Inside a servo gearbox this pinion turns on a fixed 2 mm hardened pin, and drives a wheel of module 0.4, 37 teeth, shift -0.275, whose axis is 9.45 mm away. The ratio there is 3.7:1. At stall the tooth force is 264 N, and the pinion carries about 0.53 N m.

It stands on a shim at z = 0. A fixed bush over its upper end has its face at z = 7.85, and the gear needs 0.1 mm of end play. The driven wheel occupies z = 5.25 to 7.75.

The pinion gets its torque from a larger wheel that turns with it and surrounds it from z = 0 to 2.1. That wheel's hole can take whatever shape suits the pinion.

Grease is the only lubricant, and the speed reaches 1,110 rpm. The shop can't grind a bore under 3 mm. We make 3,000 servos a year, with one in each.

A 37-tooth wheel at 3.7:1 leaves ten teeth. Unshifted, ten teeth would be undercut, so I shift them out by 0.4, which also suits the 9.45 mm centres. The tips are at 5.12 mm and the roots at 3.32 mm.

The length is 7.75 mm, which leaves 0.1 mm under the bush. The bore is 2.02 mm. It can't be ground, so it is reamed before an air quench, and the 0.02 mm of play takes up any movement. The wall under the roots is 0.65 mm.

The teeth are hobbed over the whole length, so the hob runs out freely. The lower 2.1 mm is then ground down to 4.3 mm over the tips. These stub teeth key into a matching hole in the larger wheel, and the step above them is the shoulder it seats against.

Stainless 420 at 53 HRC stands the tooth load and hardens in air.

CAD program (build123d, mm):

```python
"""Second pinion."""

import math
from collections import namedtuple
from build123d import *

Gear = namedtuple("Gear", "module teeth shift")
PRESSURE_ANGLE = 20
SECOND_PINION = Gear(0.4, 10, 0.4)
BACKLASH = 0.01  # off each tooth's thickness; with the bores' play, 0.5 degrees at the output
EDGE_BREAK = 0.1


def tip_d(gear):
    return gear.module * (gear.teeth + 2 + 2 * gear.shift)


def root_d(gear):
    return gear.module * (gear.teeth - 2.5 + 2 * gear.shift)


def base_d(gear):
    return gear.module * gear.teeth * math.cos(math.radians(PRESSURE_ANGLE))


SHORT_PIN_D = 2
RUNNING_PLAY = 0.02  # the gears' bores are too small to grind: they are reamed before an air quench, and this play takes up what they move
SHIM_T = 0.2
SECOND_STUB_D = 4.3
DRUM_H = 5.9
TURRET_Z = 29.2
SECOND_WHEEL_Z, SECOND_Z = 25.6, TURRET_Z + SHIM_T
GEAR_TOP = 37.15


def flank(gear, radius, thinner):
    """Half the angle that a tooth takes at this radius."""
    pressure = math.radians(PRESSURE_ANGLE)
    base = gear.module * gear.teeth / 2 * math.cos(pressure)
    roll = math.acos(base / max(radius, base))
    thick = math.pi / 2 + 2 * gear.shift * math.tan(pressure) - thinner / gear.module
    return thick / gear.teeth + math.tan(pressure) - pressure - math.tan(roll) + roll


def toothed(gear, inside, outside, thinner=BACKLASH):
    """A gear's outline between the diameters inside and outside, with a tooth on +x."""
    root, tip, pitch = inside / 2, outside / 2, 2 * math.pi / gear.teeth
    foot = max(root, base_d(gear) / 2)
    radii = [foot, foot + 0.4 * (tip - foot), tip]
    polar = lambda r, a: Vector(r * math.cos(a), r * math.sin(a))
    edges = []
    for k in range(gear.teeth):
        for side in (-1, 1):
            points = [polar(r, k * pitch + side * flank(gear, r, thinner)) for r in radii]
            edges.append(Edge.make_three_point_arc(*points))
            if foot > root:
                edges.append(Edge.make_line(points[0] * (root / foot), points[0]))
        land, gap = flank(gear, tip, thinner), pitch / 2 - flank(gear, foot, thinner)
        edges.append(Edge.make_three_point_arc(*[polar(tip, k * pitch + s * land) for s in (-1, 0, 1)]))
        edges.append(Edge.make_three_point_arc(*[polar(root, (k + 0.5) * pitch + s * gap) for s in (-1, 0, 1)]))
    outline = Face(Wire(edges))
    return outline if outline.normal_at().Z > 0 else -outline


def tooth_gaps(gear):
    with BuildSketch() as gaps:
        Circle(tip_d(gear) / 2 + 1)
        add(toothed(gear, root_d(gear), tip_d(gear) + 0.02), mode=Mode.SUBTRACT)
    return gaps.sketch


def half_section(points):
    with BuildSketch(Plane.XZ) as section:
        with BuildLine():
            Polyline(*points, close=True)
        make_face()
    return section.sketch


def rim(gear, z0, z1):
    """The tips of a gear blank from z0 to z1, with both edges broken."""
    r = tip_d(gear) / 2
    return [(r - EDGE_BREAK, z0), (r, z0 + EDGE_BREAK), (r, z1 - EDGE_BREAK), (r - EDGE_BREAK, z1)]


def pinion_section(gear, length, bore, stub_d=None, stub_l=0):
    """A pinion's blank; the stub end, if it has one, is at z = 0."""
    r, b = bore / 2, EDGE_BREAK
    outside = rim(gear, stub_l, length)
    if stub_d:
        outside[:2] = [(stub_d / 2 - b, 0), (stub_d / 2, b), (stub_d / 2, stub_l), (tip_d(gear) / 2, stub_l)]
    return [(r, b), (r + b, 0), *outside, (r + b, length), (r, length - b)]


def build_pinion(gear, length, *sizes):
    with BuildPart() as pinion:
        revolve(half_section(pinion_section(gear, length, *sizes)), Axis.Z)
        extrude(tooth_gaps(gear), amount=length, mode=Mode.SUBTRACT)
    return pinion.part


SECOND_PINION_SIZES = (SECOND_PINION, GEAR_TOP - SECOND_Z, SHORT_PIN_D + RUNNING_PLAY, SECOND_STUB_D, SECOND_WHEEL_Z + DRUM_H - SECOND_Z)

result = build_pinion(*SECOND_PINION_SIZES)
```
